In a surveying instrument, the rotating upper part rests on a ball thrust bearing above a fixed steel sleeve. The bearing is wider than the sleeve, so something must carry and centre it there.

Requirements, with heights from the sleeve's end face:
- Sleeve end: flat ring from 28.6 to 30.6 mm diameter, with a recess 28 mm wide and 2 mm deep inside it
- Bearing 51105: housing washer 42 mm outside, its lower face at +2.2 mm
- A 25 mm spindle turns through the middle and must not be touched
- A 44 mm ring nut on the sleeve ends 0.3 mm below the datum; fitters must be able to reach it from above
- Axial load up to 200 N
- Free diameter 50 mm; greased, enclosed
- 2,000 a year

Both neighbours are round and must share one axis, so this is a stepped ring, turned from 303 stainless bar.

A 27.97 mm pilot, 1.6 mm long, enters the sleeve's recess and stops 0.4 mm short of its floor. The flange therefore lands on the sleeve's end face, which sets the height. Above it a 42.05 mm recess, 2 mm deep, centres the housing washer; the rim round it is 1.5 mm thick. The bore of 25.6 mm leaves 0.3 mm all round the spindle.

The floor is 2.2 mm thick, as the bearing's height demands. On the narrow landing, 200 N / 91 mm² is about 2 MPa, so the small contact is no concern.

Nothing fastens it. The bearing's load keeps it down, and it lifts straight off to free the ring nut that it covers.

The model, in FreeCAD:

```python
"""Thrust seat. Carries and centres the housing washer of the 51105; it lifts off, to free the ring nut. The sleeve's end face lies at z = 92.8."""

import FreeCAD as App
import Part
from FreeCAD import Vector

PLAY = 0.03
SPINDLE_D = 25
AZIMUTH_Z = 84  # the sleeve's end face lies HUB_END above this
THRUST_Z = 95
HUB_END = 8.8


def turned(*profile):
    """Revolves a section of (diameter, z), or (diameter, z, chamfer), about z."""
    points = []
    for k, (d, z, *edge) in enumerate(profile):
        here = Vector(d / 2, 0, z)
        beside = [Vector(p[0] / 2, 0, p[1]) for p in (profile[k - 1], profile[(k + 1) % len(profile)])]
        points += [here + (p - here).normalize() * edge[0] for p in beside] if edge else [here]
    section = Part.Face(Part.makePolygon(points + [points[0]]))
    return Part.makeSolid(section.revolve(Vector(0, 0, 0), Vector(0, 0, 1), 360))


SLEEVE_TOP = AZIMUTH_Z + HUB_END
SEAT_PILOT = (28, 2)
THRUST_BALL_BEARING_OD = 42  # outside diameter of the housing washer

pilot, foot, recess = SEAT_PILOT[0] - PLAY, SLEEVE_TOP - SEAT_PILOT[1] + 0.4, THRUST_BALL_BEARING_OD + 0.05
seat = turned((SPINDLE_D + 0.6, foot), (pilot, foot, 0.3), (pilot, SLEEVE_TOP), (recess + 3, SLEEVE_TOP, 0.3), (recess + 3, THRUST_Z + 2, 0.3), (recess, THRUST_Z + 2, 0.3), (recess, THRUST_Z), (SPINDLE_D + 0.6, THRUST_Z))

result = seat
Part.show(result)
```
